This hinge pin joins neighbouring links of a steel robot track.

Interfaces, measured from the track's middle:
- The links' bores are 8.3 mm and line up over 160 mm.
- One link holds the pin out to 14 mm and from 42 to 80 mm on each side. The next link holds it from 14.8 to 41.2 mm on each side.
- The knuckle round each bore is 18 mm in diameter. Nothing may stand beyond it, or more than 10 mm past the track's sides.

Duty:
- 4.14 kN of pull at peak, with up to 90° of swing at each joint.
- Dust, water and fire heat, with no greasing.
- It must not work its way out. It needn't be used again once removed.

Quantity: 8040 a year.

Strength is not the difficulty. The pull shears the pin at four places: 4140 / (4 × 50.3) = 21 MPa. Wear and staying in place decide the design.

At 8040 a year, cold heading from 8 mm wire wastes almost nothing. Stainless 420 lets the shank be induction hardened against wear, while the tail stays soft. A long fire softens the shank too, so pins need testing afterwards. Once the pin is through both links, the tail is riveted over into the second head, so no thread can shake loose.

Set, the pin is 160 mm between heads. Each head is 13 mm across and 4 mm high. That covers the 8.3 mm bore by more than 2 mm all round, yet stays inside the 18 mm knuckle. The heads' outer rims have 1.5 mm chamfers.

The 8 mm shank leaves 0.3 mm of play, enough for dry film, dirt and a slight bow from hardening.

The part in build123d (millimetres):

```python
"""Track pin. As set: the second head is riveted over once the links are on."""

from build123d import *

TRACK_W = 160
TRACK_PIN_D = 8
PIN_HEAD_D, PIN_HEAD_H = 13, 4

with BuildPart() as pin:
    Cylinder(TRACK_PIN_D / 2, TRACK_W)
    with Locations(*((0, 0, s * (TRACK_W + PIN_HEAD_H) / 2) for s in (-1, 1))):
        Cylinder(PIN_HEAD_D / 2, PIN_HEAD_H)
    rims = pin.edges().filter_by(GeomType.CIRCLE).sort_by(Axis.Z)
    chamfer([rims[0], rims[-1]], 1.5)

result = pin.part
```
